Holding a suction cup to its stem, while letting it swing 10° every way, is the job here. The stem ends in a stainless ball of 22 mm that sits in the cup's aluminium backing plate. Your piece keeps it there.

Datum: the ball's centre, with up toward the stem. The stem's neck is 14 mm in diameter. The plate's face lies 3 mm up, and from there an M30 x 1 thread runs down to 5.8 mm below the centre. A seal under the ball needs steady pressure. Above, a spring seat 22 mm across begins at 14 mm and must stay clear at full swing. The piece goes on over the stem's upper end.

The cup can pull with 850 N at most before it lets go. The joint runs dry. 120 a year.

I turn a threaded ring in brass. It runs dry against a stainless ball without galling, and it machines quickly.

The socket is 22.1 mm and closes over the ball's upper half to a mouth of 17.1 mm. That leaves 150 mm² to hold the ball, so 850 N presses with under 6 MPa. The mouth also sets the swing: at 10° the 14 mm neck touches its upper edge.

The M30 x 1 thread reaches 5 mm below the centre, and a relief under the shoulder lets the 38 mm rim seat on the plate. The shoulder thus fixes the socket's height, and with it the squeeze on the seal. Above the rim the outside tapers to 33 mm at 9 mm up. At full swing its edge rises to about 12 mm, still under the spring seat. Two 2.5 mm holes in the top take a pin spanner. Thread and socket are cut in one chucking, so they run true.

CAD program (FreeCAD, mm):

```python
"""Ball collar."""

import math

import FreeCAD as App
import Part
from FreeCAD import Vector

STEM_BALL = 22
SOCKET_THREAD = 30
SOCKET_FACE = 3
SOCKET_END = -5
SOCKET_TOP = 9
SOCKET_MOUTH = 17.1
SOCKET_D, SOCKET_TOP_D, SOCKET_RELIEF, SOCKET_PINS, SOCKET_PIN_HOLE = 38, 33, (28.4, 2), [(-13.5, 0), (13.5, 0)], (2.5, 3)
NZ = Vector(0, 0, -1)


def hole(part, at, along, d, depth):
    return part.cut(Part.makeCylinder(d / 2, depth, at, along))


def make_ball_collar():
    """About the ball's centre."""
    ball, (neck, width) = STEM_BALL + 0.1, SOCKET_RELIEF
    thread_chamfer, mouth_chamfer = 0.7, 1
    r, mouth = ball / 2, SOCKET_MOUTH / 2
    angle = math.acos(mouth / r)  # where the ball meets the mouth

    points = [
        (r, 0),
        (r, SOCKET_END),
        (SOCKET_THREAD / 2 - thread_chamfer, SOCKET_END),
        (SOCKET_THREAD / 2, SOCKET_END + thread_chamfer),
        (SOCKET_THREAD / 2, SOCKET_FACE - width),
        (neck / 2, SOCKET_FACE - width),
        (neck / 2, SOCKET_FACE),
        (SOCKET_D / 2, SOCKET_FACE),
        (SOCKET_D / 2, SOCKET_FACE + 1),
        (SOCKET_TOP_D / 2, SOCKET_TOP),
        (mouth + mouth_chamfer, SOCKET_TOP),
        (mouth, SOCKET_TOP - mouth_chamfer),
        (mouth, r * math.sin(angle)),
    ]
    corners = [Vector(x, 0, z) for x, z in points]
    middle = Vector(r * math.cos(angle / 2), 0, r * math.sin(angle / 2))
    seat = Part.Arc(corners[-1], middle, corners[0]).toShape()
    profile = Part.Wire(Part.makePolygon(corners).Edges + [seat])
    part = Part.Face(profile).revolve(Vector(0, 0, 0), Vector(0, 0, 1), 360)

    for x, y in SOCKET_PINS:
        part = hole(part, Vector(x, y, SOCKET_TOP), NZ, *SOCKET_PIN_HOLE)
    return part


result = make_ball_collar()
Part.show(result)
```
